This is the front wall of an indoor patrol robot's tub. It closes the tub and carries controls and sensors.
- It stands on a flat belly and ends under a rail frame 219 mm higher, leaning outward 18.5 degrees.
- The belly's front edge is 256 mm wide; from there the wall runs back at about 45 degrees to sides 336 mm apart.
- Positions are across (robot's right positive) and up the slope, from the middle of the lower edge.
- Stop button, 22.3 mm hole: (-69, 128). Power button, 19.3 mm: (-69, 70).
- Radar cover: four 3 mm screws, 80 x 110 around (53, 113). Radar mount: M4 at (35, 108) and (71, 108). Its lead: (53, 158).
- Each corner carries a drop sensor's pod, centred 182 mm above the belly: two 3 mm screws 34 mm apart, 6 mm above centre, and a lead 8.7 mm below.
- Splash-proof; it takes knocks and a hand striking the button. 120 a year.

The wall has three flats and must be tight, so I make it from one sheet with two 45 degree bends. Three separate plates would add two long welds in the very corners that get knocked. At 120 a year, laser and brake need no tool of their own.

I take 5052-H32, 3 mm thick, because it bends to a 4 mm inside radius without cracking and welds well. The bend lines lean with the wall. Corner flanges cut square would therefore end out of level, so both their ends are cut at a slant, 12.7 mm over the flange's width. Then their lower edges run level, but the bends themselves end square: the front flat stands on the belly, and the corner flanges end 0.8 mm above it, a gap that the weld must fill.

All holes are cut in the flat. The three leads get 14 mm holes, which leave room for a rubber grommet. Edges that a hand can meet are broken by 0.3 mm; the foot of the front flat stays square, for a close joint on the belly.

The part in CadQuery (millimetres):

```python
"""Tub nose."""

import math
import cadquery as cq

PLATE, PLATE_R = 3, 4
EDGE_BREAK = 0.3  # brushed onto the flat blank by hand where a sheet is too large or too limp to be tumbled
CLEAR = {3: 3.4, 4: 4.5, 5: 5.5, 6: 6.6, 8: 9}
BELLY_Z, TUB_TOP_Z, TUB_W, BELLY_L = 90, 312, 336, 588
NOSE_W = 256
NOSE_LEAN = 18.5
CORNER_BEND = 45
STOP_AT, POWER_AT, RADAR_AT = (-69, 128), (-69, 70), (53, 113)  # across and up the nose
RADAR_BOSSES = (80, 110)
RADAR_LEAD = 45
WEDGE_SCREWS = [(-18, 5), (18, 5)]
STOP_HOLE_D = 22.3
BUTTON_HOLE_D = 19.3
POD_Z = 275
POD_SCREWS, POD_LEAD = [(-17, 6), (17, 6)], (0, -8.7)
LEAD_HOLE_D = 14


def sin(angle):
    return math.sin(math.radians(angle))


def cos(angle):
    return math.cos(math.radians(angle))


def tan(angle):
    return math.tan(math.radians(angle))


def setback(angle, t, r):
    return (r + t) * tan(angle / 2)


def end_x(z):
    """Half the tub's length at a height."""
    return BELLY_L / 2 + (z - BELLY_Z) * tan(NOSE_LEAN)


CORNER_W = (TUB_W - NOSE_W) / 2
CORNER_L = CORNER_W / cos(NOSE_LEAN)
NOSE = cq.Plane(
    origin=(-end_x(BELLY_Z + PLATE), 0, BELLY_Z + PLATE + 0.05),
    xDir=(0, 1, 0),
    normal=(cos(NOSE_LEAN), 0, sin(NOSE_LEAN)),
)
RADAR_LEAD_AT = (RADAR_AT[0], RADAR_AT[1] + RADAR_LEAD)
WEDGE_HOLES = [(RADAR_AT[0] + x, RADAR_AT[1] - y) for x, y in WEDGE_SCREWS]


def corner_plane(side):
    """The outside of a corner facet of the nose, where its drop sensor sits."""
    normal = NOSE.zDir * -cos(CORNER_BEND) + cq.Vector(0, side * sin(CORNER_BEND), 0)
    origin = (CORNER_L / 2 - end_x(POD_Z), side * (NOSE_W + CORNER_W) / 2, POD_Z)
    return cq.Plane(origin, cq.Vector(0, 0, 1).cross(normal), normal)


# The leaning end with its two corner facets: x across, y up the slope, z inward.
back = setback(CORNER_BEND, PLATE, PLATE_R)
length = (TUB_TOP_Z - BELLY_Z - PLATE) / cos(NOSE_LEAN) - PLATE * tan(NOSE_LEAN) - 0.08
half, wing = NOSE_W / 2 - back, CORNER_W / sin(CORNER_BEND) - back
fall, bend = wing * sin(CORNER_BEND) * tan(NOSE_LEAN), length - 0.38  # the bends end just under the rails
outer_r = PLATE + PLATE_R
pivot = -(PLATE / 2 + PLATE_R)

sheet = cq.Workplane("XY").rect(2 * half, length, centered=(True, False)).extrude(PLATE)

for side in (1, -1):
    edge = cq.Plane((side * half, bend / 2, PLATE / 2), (0, -side, 0), (side, 0, 0))
    sheet = sheet.union(
        cq.Workplane(edge).rect(bend, PLATE).revolve(CORNER_BEND, (0, pivot), (1, pivot))
    )

    facet = cq.Plane(
        origin=(side * (half + outer_r * sin(CORNER_BEND)), bend / 2, outer_r * (1 - cos(CORNER_BEND))),
        xDir=(0, -side, 0),
        normal=(-side * sin(CORNER_BEND), 0, cos(CORNER_BEND)),
    )
    sheet = sheet.union(
        cq.Workplane(facet)
        .polyline([
            (-bend / 2, 0),
            (bend / 2, 0),
            (bend / 2 + side * fall, wing),
            (side * fall - bend / 2, wing),
        ])
        .close()
        .extrude(PLATE)
    )

    seat = cq.Plane(cq.Location(NOSE).inverse * cq.Location(corner_plane(side)))
    drill = cq.Workplane(seat).workplane(offset=-2 * PLATE)
    sheet = sheet.cut(drill.pushPoints(POD_SCREWS).circle(CLEAR[3] / 2).extrude(3 * PLATE))
    sheet = sheet.cut(drill.pushPoints([POD_LEAD]).circle(LEAD_HOLE_D / 2).extrude(3 * PLATE))

front = cq.Workplane("XY")
sheet = (
    sheet
    .cut(front.pushPoints([STOP_AT]).circle(STOP_HOLE_D / 2).extrude(PLATE))
    .cut(front.pushPoints([POWER_AT]).circle(BUTTON_HOLE_D / 2).extrude(PLATE))
    .cut(front.center(*RADAR_AT).rarray(*RADAR_BOSSES, 2, 2).circle(CLEAR[3] / 2).extrude(PLATE))
    .cut(front.pushPoints(WEDGE_HOLES).circle(CLEAR[4] / 2).extrude(PLATE))
    .cut(front.pushPoints([RADAR_LEAD_AT]).circle(LEAD_HOLE_D / 2).extrude(PLATE))
)


def on_outline(edge):
    """The top edge and the free edges of the facets. Round holes, bends and the foot stay as cut."""
    if edge.geomType() != "LINE" or edge.Length() <= 4 * PLATE:
        return False
    middle = edge.Center()
    return middle.y > bend or abs(middle.x) > NOSE_W / 2 + PLATE_R


result = sheet.edges().filter(on_outline).chamfer(EDGE_BREAK)
```
